- Holds the cell, switch and wiring of a toy boat, and carries its panel arm.
- Datum: middle of the cell bay's underside; x aft, y starboard, z up.
- Hull: ribs at z = 0. Steps up to z = 8.5 stand at x = ±6.73, and at y = ±22.83 ahead of the cell; they must grip the unit.
- Cell: AAA, 10.5 x 44.5 mm, lying along y. A 0.3 mm contact plate with a 0.6 dimple stands at each end, with a spring 4.2 long at the port end.
- Switch: 11.6 x 4 x 5, lever out to port, 2.5 travel.
- Arm: clip 6.9 wide, sprung on a round 4.2 ±0.05 pivot at x = 15.7, z = 21.8.
- Door: tongue to port, 2.2 x 8 screw at y = 27.8; 20 N pull at its middle.
- Dorsal cover ends at x = -31.4.
- Lid of the wiring box: 1.3 thick, cemented on at z = 15, with 2.65 holes at x = -26.4, y = ±18.5 and x = -10.2, y = ±12; it holds the switch down.
- Splashes must drain. 100,000 a year.

One ABS moulding combines a crosswise cell bay, 68.6 x 13.8 mm outside, with a wiring box 46 mm wide ahead of it. Both narrow downward by 0.6°, so they leave the mould and wedge between the hull's steps with 0.1 mm of interference a side.

The bay is 50.3 mm long inside: room for cell, plates, dimple and compressed spring. The cell lies on two ribs. Pressed at its minus end, over a window in the floor, it tips and its plus end rises for the fingers. That window and five slots also drain the unit. The fifth slot lies across the bay's starboard end, from y = 15.5 to 18.5 and 7 mm wide in x: without it, water beyond the rib at y = 14 would stand 0.6 mm deep round the contact's foot, up to the sill of the lead's slot.

Four ribs hold each contact upright. The switch drops into a pocket behind a window that is open above, so no side core is needed.

Two 1.8 mm cheeks, 7.2 apart, carry the pivot bar. The door's screw cuts into a 1.8 mm pilot, and the end wall roofs its tongue. Four pegs locate the wiring box's lid.

The part in CadQuery (millimetres):

```python
"""Battery holder."""

from math import acos, atan2, cos, hypot, radians, sin, tan
import cadquery as cq

DRAFT = 0.6  # on walls, ribs and bosses
SHUT_OFF = 3  # on the sides of notches and windows
LEAD_IN = 0.3
RIB_T, STOUT_RIB_T = 1, 1.2
PILOT_D = 1.8
POST_D = 5
EAR_FLOOR = 1.5
HOLDER_HALF = 34.3
HOLDER_H = 17.8
HOLDER_R = 3.5
HOLDER_FLOOR = 1.4
BAY_HALF, BAY_WALL, BAY_ENDS, BAY_END_WALL = 6.9, 1.3, (-28.7, 21.6), 1.2
BOX_FRONT, BOX_HALF, BOX_H = -29.8, 23, 15
CELL_D = 10.3
CELL_Z = 7.4
CONTACT_T = 0.3
CONTACT_BACK = 0.3
CONTACT_RIB_X = 1.8
CONTACT_RIB_TOP = 10
WIRE_SLOTS, WIRE_SLOT_W = (-14.6, 16.4), 2.4
CELL_RIBS, TIP_WINDOW_Y, TIP_WINDOW_W = (-12.5, 14), (-25, -15.5), 8  # pressed at its minus end, the cell tips over the first rib and its plus end rises out of the bay
DRAINS, DRAIN_W, DRAIN_L = [(-26, 0), (-9.8, 5), (-9.8, -7), (0, 7.5)], 3, 7
END_DRAIN_Y = 17  # a slot across the bay drains its starboard end, between the cell's rib and the contact
COVER_T = 1.2
COVER_SCREW_Y = 27.8
COVER_EAR_D = 8.4
COVER_EAR_H = 3.6
TONGUE_W = 7
COVER_BLEND_R = 2
DOOR_SCREW_L = 8
LID_T, LID_PEGS, LID_PEG_D, LID_PEG_H, LID_POST_D = 1.3, [(-26.4, -18.5), (-26.4, 18.5), (-10.2, -12), (-10.2, 12)], 2.4, 1.4, 2.6
SWITCH_X, SWITCH_Z, SWITCH_L, SWITCH_W, SWITCH_H = -16, 8.2, 11.6, 4, 5
SWITCH_WINDOW = 8.6
SWITCH_WINDOW_H = 3.8
HINGE_AT, HINGE_BAR_D, CHEEK_GAP, CHEEK_T, CHEEK_R, CHEEK_FOOT = (15.7, 21.8), 4.2, 7.2, 1.8, 2.9, 9
COVER_Z = HOLDER_H - COVER_T
BAY_INSIDE = BAY_HALF - BAY_WALL
COVER_ENDS = (BAY_ENDS[0] - BAY_END_WALL - 0.3, BAY_ENDS[1] + BAY_END_WALL)
CONTACT_Y = (BAY_ENDS[0] + CONTACT_BACK, BAY_ENDS[1] - CONTACT_BACK)
SWITCH_FACE, SWITCH_SILL = -BOX_HALF + BAY_WALL + 0.15, SWITCH_Z - SWITCH_WINDOW_H / 2
SIDES = (-1, 1)


def lean(height, draft=DRAFT):
    """How far a drafted wall moves in over that height."""
    return abs(height) * tan(radians(draft))


def about(middle, size):
    return middle - size / 2, middle + size / 2


def block(x, y, z, r=0, draft=DRAFT):
    """A drafted block that spans x and y at z[0], with corners of radius r."""
    plan = cq.Sketch().rect(abs(x[1] - x[0]), abs(y[1] - y[0]))
    if r:
        plan = plan.vertices().fillet(r).reset()
    return (
        cq.Workplane(origin=(sum(x) / 2, sum(y) / 2, z[0]))
        .placeSketch(plan)
        .extrude(z[1] - z[0], taper=draft)
    )


def floor_rib(x, y, top):
    """A block that spans x and y at its top and widens by its draft toward the holder's floor."""
    grow = lean(top - HOLDER_FLOOR)
    return block((min(x) - grow, max(x) + grow), (min(y) - grow, max(y) + grow), (HOLDER_FLOOR, top))


def post(d, z, at, draft=DRAFT):
    """A round boss or hole of diameter d at z[0], which narrows by its draft toward z[1]."""
    height = abs(z[1] - z[0])
    return cq.Solid.makeCone(
        d / 2, d / 2 - lean(height, draft), height, cq.Vector(at[0], at[1], z[0]), cq.Vector(0, 0, z[1] - z[0])
    )


tongue_room = BAY_ENDS[0] - RIB_T + 0.1
ear_seat = HOLDER_H - COVER_EAR_H
pilot_end = ear_seat + EAR_FLOOR - DOOR_SCREW_L - 1.3
screw_at = (0, COVER_SCREW_Y)

# hinge
corners = [(BAY_HALF - 0.2, COVER_Z), (BAY_HALF - 0.2, CHEEK_FOOT)]
touch = []
for (x, z), way in zip(corners, SIDES):
    angle = atan2(z - HINGE_AT[1], x - HINGE_AT[0]) + way * acos(CHEEK_R / hypot(x - HINGE_AT[0], z - HINGE_AT[1]))
    touch.append((HINGE_AT[0] + CHEEK_R * cos(angle), HINGE_AT[1] + CHEEK_R * sin(angle)))
cheeks = cq.Workplane("XY")
for side in SIDES:
    for z in 0, 2 * HOLDER_H:
        cheeks = cheeks.add(
            block((0, HOLDER_HALF), (side * CHEEK_GAP / 2, side * (CHEEK_GAP / 2 + CHEEK_T)), (HINGE_AT[1], z))
        )
cheeks = cheeks.combine()
hinge = (
    cq.Workplane("XZ")
    .moveTo(BAY_INSIDE + 0.3, CHEEK_FOOT)
    .lineTo(*corners[1])
    .lineTo(*touch[1])
    .threePointArc(
        (HINGE_AT[0] + CHEEK_R * cos(radians(45)), HINGE_AT[1] + CHEEK_R * sin(radians(45))), touch[0]
    )
    .lineTo(*corners[0])
    .lineTo(BAY_INSIDE + 0.3, COVER_Z)
    .close()
    .extrude(CHEEK_GAP, both=True)
    .intersect(cheeks)
)
hinge_bar = (
    cq.Workplane("XZ")
    .center(*HINGE_AT)
    .circle(HINGE_BAR_D / 2)
    .extrude((CHEEK_GAP + CHEEK_T) / 2, both=True)
)
hinge = hinge.union(hinge_bar)

# holder
holder = (
    block(about(0, 2 * BAY_HALF), about(0, 2 * HOLDER_HALF), (BOX_H, 0), HOLDER_R)
    .union(block(about(0, 2 * BAY_HALF), about(0, 2 * HOLDER_HALF), (BOX_H, HOLDER_H), HOLDER_R))
    .union(block((BOX_FRONT, 0), about(0, 2 * BOX_HALF), (BOX_H, 0), HOLDER_R))
    .edges("<Z")
    .chamfer(LEAD_IN)
)
holder = holder.cut(
    block((BOX_FRONT + BAY_WALL, -BAY_HALF), about(0, 2 * (BOX_HALF - BAY_WALL)), (BOX_H, HOLDER_FLOOR), 1.5)
)
holder = holder.cut(block(about(0, 2 * BAY_INSIDE), BAY_ENDS, (COVER_Z, HOLDER_FLOOR)))  # the cell's bay

# seat of the cover
play = 0.2
ear, blend = COVER_EAR_D / 2 + play, COVER_BLEND_R - play
port_end, starboard_end = COVER_ENDS
seat = (
    cq.Workplane(origin=(0, 0, HOLDER_H))
    .moveTo(-2 * BAY_HALF, port_end)
    .lineTo(2 * BAY_HALF, port_end)
    .lineTo(2 * BAY_HALF, starboard_end)
    .lineTo(ear + blend, starboard_end)
    .tangentArcPoint((ear, starboard_end + blend), relative=False)
    .lineTo(ear, COVER_SCREW_Y)
    .threePointArc((0, COVER_SCREW_Y + ear), (-ear, COVER_SCREW_Y))
    .lineTo(-ear, starboard_end + blend)
    .tangentArcPoint((-ear - blend, starboard_end), relative=False)
    .lineTo(-2 * BAY_HALF, starboard_end)
    .close()
    .extrude(COVER_Z - HOLDER_H, taper=DRAFT)
)
holder = holder.cut(seat)
holder = holder.cut(
    block(about(0, TONGUE_W + 0.6), (COVER_ENDS[0], BAY_ENDS[0] + 1), (COVER_Z, COVER_Z - COVER_T - 0.3), draft=0)
)
holder = holder.cut(
    block(about(0, TONGUE_W + 0.6 + 2 * lean(COVER_Z)), (BAY_WALL - HOLDER_HALF, tongue_room), (0, COVER_Z + 0.15))
)  # room for its tongue

# cored out round the screw's boss
core = block(
    about(0, 2 * BAY_INSIDE - 0.3), (COVER_ENDS[1], HOLDER_HALF - BAY_WALL - 0.2), (0, ear_seat - HOLDER_FLOOR), 2.6
).cut(cq.Workplane(obj=post(POST_D, (ear_seat, pilot_end - HOLDER_FLOOR), screw_at)))
pilot = cq.Workplane(origin=(0, COVER_SCREW_Y, ear_seat)).circle(PILOT_D / 2).extrude(pilot_end - ear_seat)
holder = (
    holder.cut(core)
    .cut(cq.Workplane(obj=post(COVER_EAR_D + 0.4, (HOLDER_H, ear_seat), screw_at)))
    .cut(pilot)
    .cut(cq.Workplane(obj=post(PILOT_D + 2 * LEAD_IN, (ear_seat, ear_seat - LEAD_IN - 0.1), screw_at, 45)))
    .cut(block(about(0, COVER_EAR_D + 0.3), (BAY_ENDS[1] - 1, COVER_SCREW_Y), (HOLDER_H, ear_seat)))
)

for y, way in zip(CONTACT_Y, (1, -1)):  # each contact stands between four ribs
    face = y + way * CONTACT_T
    for side in SIDES:
        holder = holder.union(
            block(
                about(side * CONTACT_RIB_X, STOUT_RIB_T),
                (y - way * (CONTACT_BACK + 0.3), y),
                (HOLDER_FLOOR, CONTACT_RIB_TOP),
            )
        ).union(
            block(
                (side * (BAY_INSIDE - 1.3), side * (BAY_INSIDE + 0.3)),
                (face, face + way * STOUT_RIB_T),
                (HOLDER_FLOOR, CONTACT_RIB_TOP),
            )
        )

# the openings in the holder's floor, which drain it into the hull
floor = (HOLDER_FLOOR, 0)
holder = holder.cut(block(about(0, TIP_WINDOW_W), TIP_WINDOW_Y, floor, 1, 0))
holder = holder.cut(block(about(0, DRAIN_L), about(END_DRAIN_Y, DRAIN_W), floor, 1, 0))
for x, y in DRAINS:
    holder = holder.cut(block(about(x, DRAIN_W), about(y, DRAIN_L), floor, 1, 0))

for y in CELL_RIBS:  # the cell lies on two ribs
    holder = holder.union(
        block(about(0, 2 * BAY_INSIDE), about(y, RIB_T), (CELL_Z - CELL_D / 2, HOLDER_FLOOR), draft=0)
    )
for y in WIRE_SLOTS:
    holder = holder.cut(
        block((-BAY_HALF - 1, -BAY_INSIDE + 1), about(y, WIRE_SLOT_W), (COVER_Z, HOLDER_FLOOR + 0.6))
    )

under, back = SWITCH_Z - SWITCH_W / 2, SWITCH_FACE + SWITCH_H
holder = holder.cut(
    block(about(SWITCH_X, SWITCH_WINDOW), (-BOX_HALF - 1, SWITCH_FACE + 1), (BOX_H, SWITCH_SILL), draft=SHUT_OFF)
)
for side in SIDES:  # the switch's pocket
    end = SWITCH_X + side * (SWITCH_L / 2 + 0.15)
    holder = (
        holder.union(floor_rib((end, end + side * RIB_T), (SWITCH_FACE - 0.6, back + 0.15 + RIB_T), SWITCH_Z + 2))
        .union(floor_rib((end - side * 1.6, end + side * RIB_T), (back + 0.15, back + 0.15 + RIB_T), SWITCH_Z + 2))
        .union(floor_rib(about(SWITCH_X + side * 1.8, RIB_T), (SWITCH_FACE - 0.6, back - 1), under))
    )

for x, y in LID_PEGS[:2]:  # the front posts grow from the wall
    holder = holder.union(floor_rib((BOX_FRONT + BAY_WALL / 2, x), about(y, LID_POST_D - 0.2), BOX_H))
peg_top = BOX_H + LID_T + LID_PEG_H
for at in LID_PEGS:
    peg = cq.Workplane(origin=(*at, BOX_H)).circle(LID_PEG_D / 2).extrude(peg_top - LEAD_IN - BOX_H)
    holder = (
        holder.union(cq.Workplane(obj=post(LID_POST_D, (BOX_H, HOLDER_FLOOR), at, -DRAFT)))
        .union(peg)
        .union(cq.Workplane(obj=post(LID_PEG_D, (peg_top - LEAD_IN, peg_top), at, 45)))
    )

result = holder.union(hinge)
```
